- Job: the centre of the front wheel that a tracked crawler's rubber belt turns round. It carries the rim disc on two bearings.
- Datum: the wheel's middle plane and axis.
- Rim disc: 20 mm thick, centred on the datum, bore 58.4, six 9 mm holes on a 76 mm circle. M8 × 30 screws come from the other side.
- Each end takes a 6004 bearing (42 outside, 12 wide), its inner face 18 from the datum, with a 42 × 7 lip seal outside it.
- The fixed axle is 25 mm at its thickest.
- Room: 82 mm between the fork's legs. Beside the disc, the belt's guide horns sweep everything beyond a radius of 70.
- Load: 9.1 kN radial when the belt stalls in reverse.
- Wet, gritty sludge. 40 a year.

The load is radial and modest, and sludge is the real enemy, so this is one turned piece of 304 with no joint between the two bearings. It is 76 mm long, which leaves 3 mm to each fork leg.

Each end is bored 41.98 mm, 20 deep, so bearing and seal share one seat and the turning outer ring sits tight. Between the seats the bore drops to 36. That leaves a 3 mm shoulder for the bearings and clears the 25 mm axle. The body is 58 mm in diameter, so 8 mm of wall stands over each seat. Half the load on one seat presses 4,550 / (42 × 12) = 9 MPa.

A flange of 96 × 10 mm backs the disc on one side only, so the disc slides on from the other. Its M8 holes are tapped right through, and the screws use the full 10 mm. At a radius of 48 the flange stays well under the horns.

The model, in OpenSCAD:

```openscad
// Idler hub.

$fn = 96;

WHEEL_W = 76;
WHEEL_BORE = 36;
SEAT_DEEP = 20;
SEAT_D = 41.98;
IDLER_T = 20;
IDLER_HUB_D = 58;
IDLER_FLANGE = [96, 10];
IDLER_SCREW_R = 38;
IDLER_HOLES = [6, 58, 22];  // count, radius, diameter of the openings in the rim disc; the hub has as many screws, and uses only the count

eps = 0.01;

// Two bearing and seal seats with the shoulder between them, from the upper end down.
function wheel_bore() =
    let (
        w = WHEEL_W / 2,
        seat = SEAT_D / 2,
        bore = WHEEL_BORE / 2,
        half = [[seat + 0.8, w], [seat, w - 0.8], [seat, w - SEAT_DEEP], [bore, w - SEAT_DEEP]]
    )
    concat(half, [for (k = [len(half) - 1 : -1 : 0]) [half[k][0], -half[k][1]]]);

w = WHEEL_W / 2;
r = IDLER_HUB_D / 2;
flange = IDLER_FLANGE[0] / 2;
face = IDLER_T / 2;
back = IDLER_T / 2 + IDLER_FLANGE[1];

module hub() {
    difference() {
        rotate_extrude()
            polygon(concat(
                [
                    [r - 1, -w], [r, 1 - w], [r, face], [flange, face],
                    [flange, back - 1], [flange - 1, back], [r, back],
                    [r, w - 1], [r - 1, w]
                ],
                wheel_bore()
            ));

        for (k = [0 : IDLER_HOLES[0] - 1])
            rotate([0, 0, 360 / IDLER_HOLES[0] * (k + 0.5)])
                translate([IDLER_SCREW_R, 0, face - eps])
                    cylinder(r = 4, h = back - face + 2 * eps);
    }
}

hub();
```
